Two joints of our robot arm turn with a 1 mm gap between a fixed collar and a rotating housing, and dust must stay out. Design the ring that closes this gap; 600 a year.

The collar measures 136 mm inside and 145 mm outside. Inside it sits a spigot of 135.9 mm, which ends 0.4 mm short of the housing's face. That face is flat from 143 to 149 mm diameter. A rubber band, 145 to 148 mm, is stretched round the collar and pushes lightly endwise toward the housing. The ring goes between band and housing, and mustn't be pinched by the collar. The joint turns up to 120°/s, with no grease, beside welding spatter and grinding dust.

The ring slides dry on a painted or machined face at 2.09 rad/s × 74 mm = 0.155 m/s under a light rubber push. PTFE does that without grease, and rubber rubbing directly would drag and wear.

It is a flat washer, cut from skived sheet, so it needs no mould. At 0.8 mm thick it leaves 0.2 mm to the collar's end, so only the band presses it. The outside is 148 mm, flush with the band, which bears on its outer 1.5 mm.

The bore is 136.6 mm. That clears the spigot by 0.35 mm all round, and the spigot's end keeps the ring centred. The ring covers the housing's flat face from 143 mm outward, which is the sealing track.

CAD program (CadQuery, mm):

```python
"""Large slide ring."""

import cadquery as cq

BAND_T = 1.5
SLIDE_T = 0.8

housing_d = 149  # housing
collar_wall = 4.5

port_d = housing_d - 1
collar_d = port_d - 2 * BAND_T
spigot_d = collar_d - 2 * collar_wall

bore = spigot_d + 0.6
d = port_d

result = cq.Workplane("XY").circle(d / 2).circle(bore / 2).extrude(SLIDE_T)
```
